Beside a camera stage, a spring-loaded jaw slides along the deck, and this housing guides it and holds its spring.
- Datum: deck face z = 0; x along the jaw's travel.
- Jaw: 10 mm thick, lying on the deck. Its stem is 12 mm wide, and its cross head is 22 mm wide from x = 40 to 46 mm, all with R2.2 corners.
- The jaw moves 6 mm toward +x, where the housing must stop it, and must be caught if it moves more than 1 mm the other way.
- The jaw's front part, when pulled back, reaches x = 20 mm. Only the head of its knob goes further, to x = 24 mm, with its underside 16 mm above the deck.
- Spring: 9 mm outside diameter, from the head's rear face to x = 70 mm, pressing with 8 to 12 N. Its end coil needs a flat seat.
- The deck has M4 threads at x = 60 mm, 15 mm each side of the middle.
- Wiped with a damp cloth; quantity 20 a year.

I make it as one block with a pocket that opens toward the deck, so that the deck closes it and no lid is needed. It is milled from aluminium bar and anodised, which gives the jaw a hard face to slide on.

The pocket is 10.3 mm deep and 12.3 mm wide at the stem, 0.3 mm of play each way. It widens to 23 mm between x = 39 and 52 mm, whose end faces are the jaw's two stops. The spring lies in a channel 9.6 mm wide. The cutter leaves R2.2 in every corner, and a spring in so narrow a channel would sit on those radii. I therefore widen the last 5 mm to 20 mm, and the end coil meets a flat wall.

Outside, the block runs from x = 23 to 78 mm, 44 mm wide and 14 mm high. That leaves a roof of 3.7 mm and 8 mm behind the spring. The knob's head passes 2 mm above the block's front edge. Two 4.5 mm holes pass the screws beside the spring.

The model, in FreeCAD:

```python
"""Clamp guide."""

import FreeCAD as App
import Part
from FreeCAD import Vector

CLEAR = {3: 3.4, 4: 4.5, 5: 5.5, 6: 6.6}  # clearance holes
JAW_T = 10
JAW_STEM_W = 12
JAW_HEAD_W = 20
JAW_HEAD = (40, 46)
JAW_TRAVEL = 6
JAW_PLAY = 0.3
CLAMP_R = 2.2
GUIDE_SPAN, GUIDE_W, GUIDE_H = (23, 78), 44, 14
GUIDE_SCREWS = [(60, -15), (60, 15)]
SPRING_D = 9
SPRING_L = 24
SPRING_SEAT_W, SPRING_SEAT_L = 20, 5


def round_corners(shape, radius):
    """Fillet all upright edges."""
    upright = [e for e in shape.Edges
               if e.BoundBox.XLength < 1e-3 and e.BoundBox.YLength < 1e-3]
    return shape.makeFillet(radius, upright)


def pierce(shape, d, centres):
    """Round holes through the guide."""
    return shape.cut([Part.makeCylinder(d / 2, GUIDE_H + 2, Vector(x, y, -1)) for x, y in centres])


def guide_pocket(run_out=0):
    """The room for stem, cross head and spring."""
    seat = JAW_HEAD[1] + SPRING_L
    rooms = [(GUIDE_SPAN[0] - 2 * CLAMP_R - run_out, JAW_HEAD[0], JAW_STEM_W + JAW_PLAY),
             (JAW_HEAD[0] - 1, JAW_HEAD[1] + JAW_TRAVEL, JAW_HEAD_W + 3),
             (JAW_HEAD[1], seat, SPRING_D + 0.6),
             (seat - SPRING_SEAT_L, seat, SPRING_SEAT_W)]
    boxes = [Part.makeBox(end - start, width, JAW_T + JAW_PLAY, Vector(start, -width / 2, 0))
             for start, end, width in rooms]
    pocket = boxes[0].multiFuse(boxes[1:]).removeSplitter()
    return round_corners(pocket, CLAMP_R)


part = Part.makeBox(GUIDE_SPAN[1] - GUIDE_SPAN[0], GUIDE_W, GUIDE_H,
                    Vector(GUIDE_SPAN[0], -GUIDE_W / 2, 0))
part = round_corners(part, 4)
part = pierce(part, CLEAR[4], GUIDE_SCREWS)
part = part.cut(guide_pocket())

result = part
Part.show(result)
```
